At the lower end of a car damper, the main spring pushes on the rod's eye through this piece. Take the spring's side as the datum, where a 1 mm steel washer lies, 71 mm across with a 60 mm bore. The spring has a 60 mm bore and 11.5 mm wire, and presses with up to 9 kN. Below, the eye offers a flange 52 mm in diameter and 4 mm thick, whose upper face lies 3.5 mm under the datum. A 26 mm boss stands 5.5 mm above that face. The rod is 16 mm, and a foam bump stop on it swells beyond its 40 mm when squeezed. With the spring slack, the piece must come off without taking the eye off the rod, because springs are changed over the eye. It works in spray and salt; 400 are needed a year.

Coming off past a fitted eye means an open side. I cut a 17 mm slot from the centre to the rim, which passes the 16 mm rod. The bump stop sits on the boss and is wider than the slot, so it is first pushed 20 mm up the rod, with the slack spring and the washer; the seat then rises 9.5 mm to clear the boss, and slips out sideways. A 4 mm deep recess fits over the eye's flange, so the loaded spring holds the seat in place and nothing else is needed.

It is turned from 7075 bar, then stood on its rim and slotted, and anodised. The rim is 71 mm across and 4 mm thick, and rises in a cone towards the recess. A 58.8 mm spigot, 7 mm long, centres washer and spring, and is hollowed to 52.8 mm for the swelling bump stop.

The weakest section is the 5.5 mm web at the flange's edge. There, 9,000 N on the 146 mm of edge that the slot leaves, with a lever of up to 10 mm, bends it at about 120 MPa, well within 7075.

The part in OpenSCAD (millimetres):

```openscad
// Spring seat. z = 0 is the spring's side, and z runs down, towards the eye.

$fn = 192;

EDGE = 0.5;
SPIGOT_D = 58.8;
SPIGOT_L = 7;
SEAT_D = 71;
SEAT_RIM = 4;
SEAT_L = 7.5;
SEAT_WEB = 5.5;
SEAT_SLOT = 17;  // the seat slips off the rod sideways, and the springs then pass over the eye
FLANGE_D = 52;
FLANGE_T = 4;
BOSS_D = 26;

floor = SEAT_L - FLANGE_T - SEAT_WEB;
boss_r = (BOSS_D + 0.3) / 2;
flange_r = (FLANGE_D + 0.3) / 2;

// half section, [radius, height]
profile = [
    [boss_r, floor],
    [SPIGOT_D / 2 - 3, floor],  // room for the bump stop to swell
    [SPIGOT_D / 2 - 3, -SPIGOT_L],
    [SPIGOT_D / 2 - EDGE, -SPIGOT_L],
    [SPIGOT_D / 2, -SPIGOT_L + EDGE],
    [SPIGOT_D / 2, 0],
    [SEAT_D / 2 - EDGE, 0],
    [SEAT_D / 2, EDGE],
    [SEAT_D / 2, SEAT_RIM],
    [FLANGE_D / 2 + 1, SEAT_L],
    [flange_r, SEAT_L],
    [flange_r, SEAT_L - FLANGE_T],
    [boss_r + EDGE, SEAT_L - FLANGE_T],
    [boss_r, SEAT_L - FLANGE_T - EDGE],
];

module seat() {
    rotate_extrude() polygon(profile);
}

module slot() {
    translate([0, -SEAT_SLOT / 2, -SEAT_D / 2])
        cube([SEAT_D, SEAT_SLOT, SEAT_D]);
}

difference() {
    seat();
    slot();
}
```
